Between the two shells of a toy's controller we need one piece that holds the works and shows a second colour through five windows in the top: one over each grip, one beside each stick and an oblong at (0, −24). z is from its middle, x from the centre, y forward from the stick line, in mm.

The shells clamp it at z ±1. The top's bosses, 4.8 across, pass through at (±32.5, −45) and (±13.5, 20.5). The circuit board hangs below, upper face at z −2.5, with holes at (±12, 1.5) and (±39.5, −7). Its switches are 6 square and reach z 2.5: one under each key, and two for each stick, 7.4 either side of its pivot.

Sticks at (±29, 0) pivot at z 4.05 on 2.6 stubs, along x on the left and along y on the right. Keys at (0, −4.6) and (±13.6, −15.9) have an 8.2 skirt and a flange with its underside at z 6.25; they must stop after 1.5. A lamp shines up at (0, 17.5). The shells' aerial mast ends at y 33; this piece also forms its rounded tip, in the second colour.

100,000 a year.

A 2 mm plate clamped between the shells can carry everything that has to line up: board, sticks and keys. I mould it in grey ABS, with the five panels standing on it. The second colour then costs neither paint nor extra parts.

The board screws up to four bosses that end at z −2.5. One long opening under each pivot lets that stick's two switches through. Forks on the plate form the lower half of each stub's bearing; the top shell closes them.

Round each key stands a collar with an 8.5 mm bore, which guides the skirt so that an off-centre press does not jam. It ends at z 4.75, and the flange lands there after 1.5 mm, before the switch is crushed.

All five panels are hollowed from below against sink marks. In a grip panel, two flat hollows up to z 5.2 would leave a roof up to 3 mm thick, and solid places about 4 mm across between them and at the rear tip. So each grip panel has a single hollow that runs on into the rear tip, and its roof follows the curved face; walls and roof are 1.2 to 1.5 mm thick. The oblong would be 3.7 mm wide if solid; a hollow 1.3 mm wide at its mouth leaves it walls of 1.2 mm and a roof of 1.5 mm. The panels beside the sticks are still solid at both ends, about 3 mm across, and may sink there; before the mould is cut, their hollows must taper further into these ends. The plate's edge stands about 0.5 mm proud of the shells and shows as a grey line, which also hides small mismatches between them.

CAD program (CadQuery, mm):

```python
"""Handset frame."""

import math
import cadquery as cq

WALL = 1.5
RIB_DRAFT = 0.6  # bosses, ribs and bores
PILOT_D = 1.9
BOSS_D = 4.8
BOARD_T = 1.6
SWITCH_W = 6
STROKE = 1.5
RIM_Z = 1
HAND_GRIP = [(50.5, -6.5), (55, -15.5), (57.8, -28), (57.8, -41), (55.4, -51), (51, -60), (44, -60.2), (32.8, -56), (27.3, -49), (25, -38.5),
             (23.6, -29.5), (20.5, -20), (23, -6), (36, 2)]
HAND_GRIP_CENTRE, HAND_GRIP_HALF = (40, -29), (17, 30)
HAND_BODY = [(14, 26), (33, 21), (34, -10), (18.5, -22), (9, -27.6)]
HAND_TONGUE = [(9.8, -16), (9.3, -31.5), (6, -35.4), (2, -36.4)]
HAND_PAD = [(40.2, 14), (39.8, 19.2), (33.5, 23.6), (26.8, 25.6), (19.6, 26.2), (13.5, 16.5), (13.5, 10), (18, 6), (30, 6)]
HAND_MAST = [(9.4, 20), (9.2, 26.5), (6.6, 33)]
HAND_DECK = 9
HAND_DISC = (33.2, 18.2, 9.6)
PAD_PANEL = [(32.6, 20.1), (32.6, 21.4), (20.8, 23.7), (15.8, 16), (15.8, 13.6), (17.2, 12.8), (21, 16.3), (27, 19.2)]  # blunt tip
PAD_PANEL_CORE = [(26.5, 21), (21.5, 22.1), (17.8, 16.3), (20.3, 17.7)]
PAD_TOP = 11
GRIP_PANEL = [(48.2, -12.5), (46.6, -26.5), (44.6, -29.5), (47, -42), (49.9, -53.6), (46.4, -54.7), (44.5, -48.5), (38.4, -46.5), (38, -43),
              (41.7, -39), (41, -36), (29.4, -30), (29.6, -23), (32.8, -19), (38, -18.4), (43.5, -16)]
PANEL_WALL = 1.2  # round the hollows of the grip panels and the oblong
AERIAL_TIP, AERIAL_CONE = (33.3, 36.2, 3.2), (4.3, 3.6)  # y of its foot, y and radius of its ball; radii of the cone under the ball
OBLONG_Y, OBLONG = -24, (13.5, 3.7)
LAMP_SLOTS = [(22.3, 8), (17.5, 5.4), (12.6, 2.6)]
STICK_X = 29
STICK_D = 15
STICK_PIVOT = 4.05
STUB_D = 2.6
STUB_END = 11.6
STICK_SWITCH = 7.4
KEYS = [(0, -4.6), (-13.6, -15.9), (13.6, -15.9)]
KEY_FLANGE = (10.2, 6.25, 7.45)
KEY_HOLE = 8.4
HAND_SCREWS = [(32.5, -45), (-32.5, -45), (13.5, 20.5), (-13.5, 20.5)]
HAND_BOARD_Z, HAND_BOARD_HOLES = -4.1, [(12, 1.5), (-12, 1.5), (39.5, -7), (-39.5, -7)]


def both(points):
    """The corners and their mirror images across x = 0."""
    return [*points, *((-p[0], *p[1:]) for p in reversed(points) if p[0])]


def pair(shape):
    return [shape, shape.mirror("YZ")]


def oblong(x0, x1, y0, y1):
    return [(x0, y0), (x1, y0), (x1, y1), (x0, y1)]


def grown(outline, by):
    """The outline with every side moved outward."""
    corners = [cq.Vector(p) for p in outline]
    sides = list(zip(corners, corners[1:] + corners[:1]))
    turn = math.copysign(1, sum(a.cross(b).z for a, b in sides))
    normals = [(b - a).normalized().cross(cq.Vector(0, 0, turn)) for a, b in sides]
    return [(p + (m + n) * (by / (1 + m.dot(n)))).toTuple()[:2] for p, m, n in zip(corners, normals[-1:] + normals, normals)]


def prism(outline, root, tip, draft=RIB_DRAFT):
    """A drafted extrusion along z: the outline at the tip, wider at the root."""
    low = [(*p, root) for p in grown(outline, abs(tip - root) * math.tan(math.radians(draft)))]
    high = [(*p, tip) for p in outline]
    sides = [(low[k - 1], low[k], high[k], high[k - 1]) for k in range(len(low))]
    faces = [cq.Face.makeFromWires(cq.Wire.makePolygon(corners, close=True)) for corners in (low, high, *sides)]
    return cq.Workplane(obj=cq.Solid.makeSolid(cq.Shell.makeShell(faces)))


def turned(profile):
    """A solid of revolution about z from (radius, z) corners."""
    return cq.Workplane("XZ").polyline(profile).close().revolve(360, (0, 0), (0, 1))


def post(at, d, root, tip, draft=RIB_DRAFT):
    """A drafted round post or bore along z: d at the tip, wider at the root."""
    wide = d / 2 + abs(tip - root) * math.tan(math.radians(draft))
    return turned([(0, root), (wide, root), (d / 2, tip), (0, tip)]).translate((*at, 0))


def hole(at, d, mouth, end, lead=0.3, draft=0):
    """A hole along z with a lead-in at its mouth."""
    way, narrow = math.copysign(lead, end - mouth), d / 2 - abs(end - mouth) * math.tan(math.radians(draft))
    return turned([(0, mouth), (d / 2 + lead, mouth), (d / 2, mouth + way), (narrow, end), (0, end)]).translate((*at, 0))


def pilot(at, mouth, end):
    """The cored hole in which a screw forms its thread."""
    return hole(at, PILOT_D, mouth, end, draft=RIB_DRAFT)


def under(shape, z):
    """What lies below z."""
    return shape.intersect(cq.Workplane().box(200, 200, 100).translate((0, 0, z - 50)))


STICKS = [(-STICK_X, 0, 0), (STICK_X, 0, 90)]  # x, y, turn: the left one rocks fore and aft, the right one sideways


def grip_outline(across=1, along=1, z=0):
    cx, cy = HAND_GRIP_CENTRE
    points = [cq.Vector(cx + (x - cx) * across, cy + (y - cy) * along, z) for x, y in HAND_GRIP]
    return cq.Wire.assembleEdges([cq.Edge.makeSpline(points, periodic=True, parameters=list(range(len(points) + 1)))])


def hand_grip(top, inset=0):
    """The right-hand grip: a cushion lofted through shrinking copies of its outline."""
    sections = []
    for angle in range(0, 81, 10):
        rise, full = math.sin(math.radians(angle)), math.cos(math.radians(angle)) ** 0.65
        across, along = ((1 - inset / half) * (full - 0.02 * rise) for half in HAND_GRIP_HALF)
        sections.append(grip_outline(across, along, RIM_Z - 0.5 + (top - inset - RIM_Z + 0.5) * rise))
    return cq.Workplane(obj=cq.Solid.makeLoft(sections))


def slot_prism(at, size, angle, root, tip):
    return cq.Workplane("XY", origin=(*at, root)).slot2D(*size, angle).extrude(tip - root, taper=RIB_DRAFT)


def stub_bearings(root, tip, reach):
    """Forks for the sticks' stubs: half in the frame, half in the top shell."""
    stub = cq.Workplane("YZ", origin=(0, 0, STICK_PIVOT)).circle(STUB_D / 2 + 0.12).extrude(20)
    fork = prism(oblong(reach, STUB_END, -3, 3), root, tip).cut(stub)
    return [fork.rotate((0, 0, 0), (0, 0, 1), turn + end).translate((x, y, 0)) for x, y, turn in STICKS for end in (0, 180)]


def aerial_tip(inset=0):
    foot, y, r = AERIAL_TIP[0] + inset, AERIAL_TIP[1], AERIAL_TIP[2] - inset
    cone = [(r, foot)] if inset else list(zip(AERIAL_CONE, AERIAL_TIP))
    middle = r * math.sqrt(0.5)
    return (
        cq.Workplane("XY")
        .polyline([(0, foot), *cone, (r, y)])
        .threePointArc((middle, y + middle), (0, y + r))
        .close()
        .revolve(180, (0, 0), (0, -1))
        .translate((0, 0, -RIM_Z))
    )


def frame_cores():
    """The hollows under the five panels and the aerial tip; in the grip panels their roofs follow the face."""
    grip_core = prism(grown(GRIP_PANEL, -PANEL_WALL - 0.1), -2, 12)
    cores = [under(grip_core, RIM_Z), grip_core.intersect(hand_grip(8.6, WALL)), prism(PAD_PANEL_CORE, -2, PAD_TOP - 1.8)]
    oblong_core = slot_prism((0, OBLONG_Y), [size - 2 * PANEL_WALL for size in OBLONG], 90, -2, HAND_DECK + 0.7 - WALL)
    return [*(side for core in cores for side in pair(core)), oblong_core, aerial_tip(WALL).translate((0, 0, -0.05))]


def rim():
    """The workplane at the underside of the frame's plate."""
    return cq.Workplane("XY", origin=(0, 0, -RIM_Z))


def make_handset_frame():
    """The grey layer between the shells: it carries the board, the sticks' bearings, the panels and the aerial tip."""
    grip_panel = prism(grown(GRIP_PANEL, -0.1), RIM_Z, 12)
    pad_panel = prism(grown(PAD_PANEL, -0.1), RIM_Z, 12)
    oblong_panel = slot_prism((0, OBLONG_Y), OBLONG, 90, RIM_Z, 12)

    frame = rim().polyline(grown(both(HAND_BODY), 0.5)).close().extrude(2 * RIM_Z)
    for outline in (both(HAND_TONGUE), both(HAND_MAST)):
        frame = frame.union(rim().polyline(grown(outline, 0.5)).close().extrude(2 * RIM_Z))
    side = (
        rim().polyline(grown(HAND_PAD, 0.5)).close().extrude(2 * RIM_Z)
        .union(rim().moveTo(HAND_DISC[0], 0).circle(HAND_DISC[1] + 0.4).extrude(2 * RIM_Z))
        .union(rim().add(grip_outline(1.04, 1.02, -RIM_Z)).toPending().extrude(2 * RIM_Z))
    )
    panels = [*pair(grip_panel.intersect(hand_grip(8.6, 0.25))), *pair(under(pad_panel, PAD_TOP - 0.3)), under(oblong_panel, HAND_DECK + 0.7)]
    for shape in [*pair(side), *panels, aerial_tip()]:
        frame = frame.union(shape)
    for core in frame_cores():
        frame = frame.cut(core)

    bearings = stub_bearings(0, STICK_PIVOT - 0.05, STICK_D / 2 + 0.3)
    collars = [post(at, 11.4, 0, KEY_FLANGE[1] - STROKE) for at in KEYS]  # the keys stop on these collars
    bosses = [post(at, BOSS_D, 0, z) for at in HAND_BOARD_HOLES for z in (HAND_BOARD_Z + BOARD_T, 4.5)]
    for shape in bearings + collars + bosses:
        frame = frame.union(shape)

    bores = [post(at, KEY_HOLE + 0.05, -2, 6) for at in KEYS] + [post(at, BOSS_D + 0.3, -2, 2, 0) for at in HAND_SCREWS]
    bores += [hole(at, KEY_HOLE, KEY_FLANGE[1] - STROKE, 3) for at in KEYS]
    bores += [pilot(at, HAND_BOARD_Z + BOARD_T, 5) for at in HAND_BOARD_HOLES]
    for bore in bores:
        frame = frame.cut(bore)

    for x, y, turn in STICKS:
        window = rim().rect(SWITCH_W + 1.4, 2 * STICK_SWITCH + SWITCH_W + 0.6).extrude(2 * RIM_Z)
        frame = frame.cut(window.rotate((0, 0, 0), (0, 0, 1), turn).translate((x, y, 0)))
    return frame.cut(rim().moveTo(0, LAMP_SLOTS[1][0]).circle(2.2).extrude(2 * RIM_Z))


result = make_handset_frame()
```
